Two electric leads pass through a plastic wall between a wet space and a dry one in a drone, and we need a seal for that hole.

The hole is 9 mm across and 4 mm long, with a plain bore. Centred in it, the leads lie side by side, 3.6 mm apart from centre to centre; each has a soft jacket 1.5 mm across. They arrive with their plugs already crimped on. The plugs go through the empty hole but not through anything much tighter, so the seal has to go on afterwards. A dealer must be able to take it out and put it back by hand.

It sees splashing water and slight shaking, but no pressure. Each drone has two such holes, which makes 200 seals a year.

The plugs are on before the seal, so it has to open sideways. I make it a soft disc with two holes, slit to each of them: it slips round the leads and is then pushed into the wall.

Silicone sheet 4 mm thick fills the length of the hole. The disc is cut 10.2 mm across for the 9 mm bore, and that squeeze closes the slits and grips the wall without glue. The lead holes are 1.4 mm for 1.5 mm jackets, at 3.6 mm pitch; the squeeze from outside tightens them further.

At 200 a year a rubber mould isn't worth having. A laser cuts the disc from sheet; piercing the lead holes and slitting it is all that remains.

The part in CadQuery (millimetres):

```python
"""Lead seal. It is slit to each hole, and goes round two leads once their plugs are through the wall. The slits are not drawn here: they are cut afterwards, from the rim to each hole."""

import cadquery as cq

SIDES = (1, -1)
SEAL_T, SEAL_SQUEEZE, LEAD_SEAL_D, LEAD_D, LEAD_PITCH = 4, 0.6, 9, 1.5, 3.6  # soft silicone plugs round the leads


def lead_seal(d, holes, thickness):
    """holes: the place and the diameter of each lead."""
    seal = cq.Workplane("XY").circle(d / 2 + SEAL_SQUEEZE).extrude(thickness)
    for place, lead in holes:
        seal = seal.cut(cq.Workplane("XY").center(*place).circle(lead / 2 - 0.05).extrude(thickness))
    return seal


LEAD_SEAL_HOLES = [((side * LEAD_PITCH / 2, 0), LEAD_D) for side in SIDES]

result = lead_seal(LEAD_SEAL_D, LEAD_SEAL_HOLES, SEAL_T)
```
